- Covers the hand hole in the top of a robot's shoulder, through which the joint below is bolted down.
- Datum: centre of the hole, on its flat seat of 109 mm diameter, which is sunk 2 mm in the casting.
- The hole is 84 mm across. Eight 12 mm screwdriver bores, centred on an 88 mm circle, cut into its edge.
- Four M3 threads lie on a 98 mm circle, midway between bores. They go right through the shoulder's top, which is 5 mm thick there.
- A wall rises 55 mm behind the datum.
- Slack leads arch to about 5 mm below the seat and move as the robot turns.
- In plain view; indoor dust; no load beyond a resting hand.
- 300 a year.

The lid has to cover more than the 84 mm hole, because the screwdriver bores reach out to 44 + 6 = 50 mm radius. A 108 mm disc overlaps them by 4 mm and still clears the wall behind by 1 mm, and the rim of the sunk seat by 0.5 mm all round.

It is flat on both faces. A spigot or rim underneath would take the 5 mm that the moving leads have.

A plain disc needs no tooling: it is laser cut from 2 mm aluminium sheet and painted, since it shows. Four 3.4 mm holes on the 98 mm circle take M3 button screws, whose low heads leave nothing to catch a sleeve. They are 6 mm long: 4 mm goes into the thread, and the tip stays 1 mm inside the shoulder's top, clear of the leads. An 8 mm screw would stick out among them.

The model, in CadQuery:

```python
"""Shoulder lid."""

import cadquery as cq

CLEARANCE = {3: 3.4, 4: 4.5, 5: 5.5, 6: 6.6, 10: 11}
LID_D = 108
LID_T = 2
LID_SCREWS = 98

# the lid's underside lies on the datum, z up
result = (
    cq.Workplane("XY")
    .circle(LID_D / 2)
    .polarArray(LID_SCREWS / 2, 45, 360, 4)
    .circle(CLEARANCE[3] / 2)
    .extrude(LID_T)
)
```
